Three friction hinges of a medical arm share one axle design, so 600 are needed a year. The axle squeezes the two hinge halves together and turns with one of them. Datum: the hinge's mid-plane, plus toward the nut, in mm.

- Plain side: 25 mm bush from −34 to −24.5, its Ø35 flange ending at −35.5. A cap leaves room Ø34, out to −41.5.
- Driven side: a hexagon bore, 17.05 across flats, from 0.75 to 13.
- At the shoulder, a balance spring's eye, hexagonal, 17.1 across flats, grips from −24.2 to 0.3.
- From 13 on: a seat with a 12.5 bore, disc springs with a 12.2 bore, then either an M12 nut that ends at 28, or an M12 knob that starts at 22.6 and has a thread 22 deep.
- Beyond the nut, a lock knob stands from 30.5 on. Its Ø14 recess, with the floor at 34.5, takes the axle's end, and it pulls on that end by an M6 screw that reaches in to 21.5.
- Worst loads: 33 N·m from the spring, 5.6 kN pull when locked.

One hexagon can serve both link and balance spring, so I run it from −24.5 to 12 at 16.96 mm across flats. Taken as a 17 mm round bar, it sees 16 × 33,000 / (π × 17³) = 34 MPa in torsion.

The pull is the harder case. The M12 end is tapped M6, 14 mm deep, for the lock screw. That leaves about 84 − 28 = 56 mm², or 100 MPa at 5.6 kN. Tempered 42CrMo4 carries this with a wide margin and needs no hardening afterwards.

The axle is turned from bar in one line of steps: a 31 mm head that bears on the bush's flange, a 24.94 mm journal, the blank for the hexagon, and the thread. The hexagon is then milled. Its end tapers, which leads it into the link's bore. Thin zinc, 5 µm, protects it and keeps the fits.

The model, in CadQuery:

```python
"""Axle."""

import math

import cadquery as cq

CHAMBER_X = 24.5
KEYED_X = 13
AXLE_AF = 17
AXLE_END = 33.5
AXLE_TAP = 14
AXLE = [(0, -39.5), (15, -39.5), (15.5, -39), (15.5, -35.5), (12.47, -35.5), (12.47, -25), (11.97, -CHAMBER_X), (10.2, -CHAMBER_X),
        (10.2, KEYED_X - 3.5), (8, KEYED_X - 1), (6, KEYED_X - 1), (6, AXLE_END - 1.3), (4.7, AXLE_END), (0, AXLE_END)]
PY = (0, 1, 0)
PZ = (0, 0, 1)


def tapped_hole(d, pitch, depth):
    """A blind thread over its tap drill's hole, going down from the origin."""
    core = d - pitch
    return turned_solid([(0, 0), (d / 2, 0), (d / 2, -depth), (core / 2, -depth), (core / 2, -depth - 3 * pitch), (0, -depth - 3 * pitch - 0.3 * core)])


def turned_solid(profile):
    """A solid turned about Z from (radius, z) points."""
    return cq.Workplane("XZ").polyline(profile).close().revolve(360, (0, 0, 0), (0, 1, 0))


# The hexagon has corners on Y and flats across X
hex_cutter = (
    cq.Workplane(cq.Plane((0, 0, -CHAMBER_X), PY, PZ))
    .circle(15)
    .polygon(6, (AXLE_AF - 0.04) / math.cos(math.pi / 6))
    .extrude(CHAMBER_X + KEYED_X)
)

result = (
    turned_solid(AXLE)
    .cut(hex_cutter)
    .cut(tapped_hole(6, 1, AXLE_TAP).translate((0, 0, AXLE_END)))
)
```
